Between a pump's liquid head and its swinging filter dock stands a partition that also holds the dock's latch post. Datum: head's front face y = 0, dock toward -y, mounting plane z = 0; mm.

- The head spans x -46.5 to 51.5, up to z 122.5. Its layers creep; only the lowest, z 68.5 to 81.5, may be tied. It has M3 threads at x ± 26.5, z 73.
- Latch post: foot 9 across, M3 thread, at x -4, z 102.5. It pulls 66 N toward -y when the dock is swung hard open.
- A liquid header passes through at x -37.5 to 29.5, z 81.5 to 94.5.
- Wires pass at x 12, z 22, in a grommet for a 19 hole.
- Side panels lie on x -46.5 and 51.5, with M3 screws at y -10, z 6.5 and 61.
- Front cover: M3 screws at x -22 and 27, z 49.3.
- Floor at z 2. The pump hangs dock down, so -y is down. Solvent that leaks into the drive drips from a hole 3 across in its housing, at x 2.5, z 52.5, and must fall clear of the driver board behind the front cover. Quantity: 1,500 yearly.

The post's pull sets the sheet. I take 2 mm 304, laser-cut, with a flange bent forward at each side.

The header needs a window 69 wide, which leaves 1 at each side. Above it remains a strip 24.2 high that carries the post. Taken as a simple beam, it sees 66 × 98/4 = 1,620 N mm. Less the countersink, its section modulus is 17.5 × 2²/6 = 11.7 mm³, so the stress is 139 MPa, below the roughly 205 MPa at which 304 yields.

The flanges are 16.5 deep. They stiffen the narrow sheet beside the window and take the panels' screws in tapped holes. Two countersunk screws tie the sheet to the lowest layer only, so the others can settle behind it. The post's screw enters from the rear, and its countersink of 6.7 sinks the head 0.2 below the face that lies on the liquid head. A second window, 51 x 6.5, lies lower down, at z 53 to 59.5, to let the drive's drips out. With the drip hole at z 52.5 they would miss it: the hole's middle lies 0.5 short of the window's edge, and the front cover's tab covers another 0.5, up to z 53.5. Drops would land on the sheet and could creep through the wire hole to the driver board. A lower window wouldn't help, as the tab would still catch them. I therefore ask the drive's designer to move the hole in the housing from z 52.5 to 56.5, the middle of the free opening, which leaves 1.5 on each side of it. The window counts on that move. As the pump hangs, the housing's bore lies level, so it drains there just as well.

The model, in CadQuery:

```python
"""Bulkhead."""

import cadquery as cq

CLEAR = {2: 2.2, 2.5: 2.9, 3: 3.4, 4: 4.3, 5: 5.3}
SINK_D, DEEP_SINK_D = 6.3, 6.7  # for M3: to ISO 15065, and deeper where a piece lies on the head
HEAD_X = 2.5
HEAD_W = 98
LEFT = HEAD_X - HEAD_W / 2
BOTTOM_T, BLOCK_T, VALVE_T, TOP_T = 13, 9.5, 12.5, 9.5
Z_BOTTOM = 68.5
Z_DISPENSE = Z_BOTTOM + BOTTOM_T
Z_VALVE = Z_DISPENSE + BLOCK_T
Z_FEED = Z_VALVE + VALVE_T
Z_TOP = Z_FEED + BLOCK_T
Z_HEAD = Z_TOP + TOP_T
DOCK_X = -4
POST_Z = 102.5
FRAME_T = 2
FLANGE_Y = -16.5
PORT_WINDOW, DRIVE_WINDOW = (69, 80, 98.3), (51, 53, 59.5)  # width, bottom, top
HEAD_SCREWS = [(s * 26.5, 73) for s in (-1, 1)]  # in the bottom plate only, so that the layers above are free to settle
WIRE_HOLE, WIRE_HOLE_D = (12, 22), 19
FRONT_LOW, FRONT_HIGH = (-10, 6.5), (-10, 61)
TAB_SCREWS = [(HEAD_X + s * 24.5, 49.3) for s in (-1, 1)]

t, z0 = FRAME_T, FRAME_T + 0.2

# sheet with a flange bent along each side
bulkhead = (
    cq.Workplane("XY", origin=(HEAD_X, FLANGE_Y, z0))
    .box(HEAD_W, -FLANGE_Y, Z_HEAD - z0, centered=(True, False, False))
    .edges("|Z and >Y")
    .fillet(2 * t)
    .faces("<Y or <Z or >Z")
    .shell(-t)
)

# windows
width, low, high = PORT_WINDOW
port_window = (
    cq.Workplane("XZ")
    .center(DOCK_X, (low + high) / 2)
    .rect(width, high - low)
    .extrude(t)
    .edges("|Y and <Z")
    .fillet(2)
    .edges("|Y and >Z")
    .fillet(5)
)
width, low, high = DRIVE_WINDOW
drive_window = (
    cq.Workplane("XZ")
    .center(0, (low + high) / 2)
    .rect(width, high - low)
    .extrude(t)
    .edges("|Y")
    .fillet(3)
)
bulkhead = bulkhead.cut(port_window).cut(drive_window)

# M3 threads in the sheet and both flanges, drawn as holes of 3, and the plain hole for the grommet
tab_holes = cq.Workplane("XZ").pushPoints(TAB_SCREWS).circle(3 / 2).extrude(t)
wire_hole = cq.Workplane("XZ").center(*WIRE_HOLE).circle(WIRE_HOLE_D / 2).extrude(t)
flange_holes = (
    cq.Workplane("YZ", origin=(LEFT, 0, 0))
    .pushPoints([FRONT_LOW, FRONT_HIGH])
    .circle(3 / 2)
    .extrude(HEAD_W)
)
bulkhead = bulkhead.cut(tab_holes).cut(wire_hole).cut(flange_holes)

# countersunk M3 holes: the head screws from the flange side, the post screw from the back
bulkhead = (
    bulkhead.copyWorkplane(cq.Workplane("XZ", origin=(0, -t, 0)))
    .pushPoints(HEAD_SCREWS)
    .cskHole(CLEAR[3], SINK_D, 90)
)
bulkhead = (
    bulkhead.copyWorkplane(cq.Workplane("ZX"))
    .pushPoints([(POST_Z, DOCK_X)])
    .cskHole(CLEAR[3], DEEP_SINK_D, 90)
)

result = bulkhead
```
